Chocolate powder is carried from a canister to its outlet by a turning screw. Distances run forward along its axis from the face of the driving flange.

- Trough and spout: 25 mm bore, ending at 177 mm. Powder must drop off beyond that.
- Driving flange: a stub 16.8 mm across and 21.6 mm long, with a barb 9.3 mm from the face to hold the screw on. A slot 2.7 mm wide and 2.4 mm deep, about 10 mm off the axis, passes on the torque. The barb stands about 107° on from the slot, anticlockwise seen from the outlet.
- The screw also drives a wheel of 24 teeth, pitch radius 68.75 mm, whose axis crosses 78.5 mm above. Its teeth are 12.4 mm thick and reach to 6 mm from the screw's axis.
- 100 rpm, clockwise seen from the outlet; 0.35 N·m in use, 1.2 N·m stalled.
- About 3 g/s of powder. Food contact, washed in water.
- 4,000 a year.

The toothed wheel fixes the pitch: 2π × 68.75 / 24 = 18 mm. A solid screw would block the teeth, so this is an open coil, and it must be right-handed to push powder toward the outlet.

I wind it from spring-hard 304 wire, 2.5 mm thick. At stall the wire bends with 1.2 N·m, and 32 × 1200 / (π × 2.5³) gives 780 MPa, which hard wire takes. With 2 mm wire it would be 1,530 MPa, and hard 304 wire stays bent from roughly 1,100 MPa. A jammed wheel also pushes along the coil and twists the wire; that is to be tested.

The coil is 22 mm across, 1.5 mm clear of the trough all round. Between turns 15.5 mm stays open for teeth of 12.4 mm. Ten turns make 180 mm, which carries the end about 6 mm past the spout.

The first turn fits the stub with 0.1 mm to spare and catches behind its barb. Before it, the wire is bent into a short leg that stands in the flange's slot and takes the torque. The coil is passivated after winding. The 3 g/s is still to be tested.

The model, in CadQuery:

```python
"""Auger coil. Its first turn is pulled round by a leg that stands in the driving flange's slot.
z runs forward along the axis; z = 0 is the middle of the wire where the first turn starts, 3.1 mm in front of the flange's face."""

import math

import cadquery as cq

COIL_WIRE, COIL_R, COIL_PITCH, COIL_TURNS, COIL_LEG, COIL_BEND = 2.5, 9.75, 18, 10, 2.4, 3

turns = cq.Wire.makeHelix(COIL_PITCH, COIL_PITCH * COIL_TURNS, COIL_R)
start = cq.Plane(origin=(COIL_R, 0, 0), xDir=(1, 0, 0), normal=(0, 2 * math.pi * COIL_R, COIL_PITCH))
coil = cq.Workplane(start).circle(COIL_WIRE / 2).sweep(turns, isFrenet=True)

run = (
    cq.Workplane("YZ", origin=(COIL_R, 0, 0))
    .moveTo(-COIL_BEND, -COIL_BEND - COIL_LEG)
    .lineTo(-COIL_BEND, -COIL_BEND)
    .tangentArcPoint((COIL_BEND, COIL_BEND))
    .lineTo(0.4, 0)
)
leg = (
    cq.Workplane("XY", origin=(COIL_R, -COIL_BEND, -COIL_BEND - COIL_LEG))
    .circle((COIL_WIRE - 0.02) / 2)
    .sweep(run)
)

result = coil.union(leg)
```
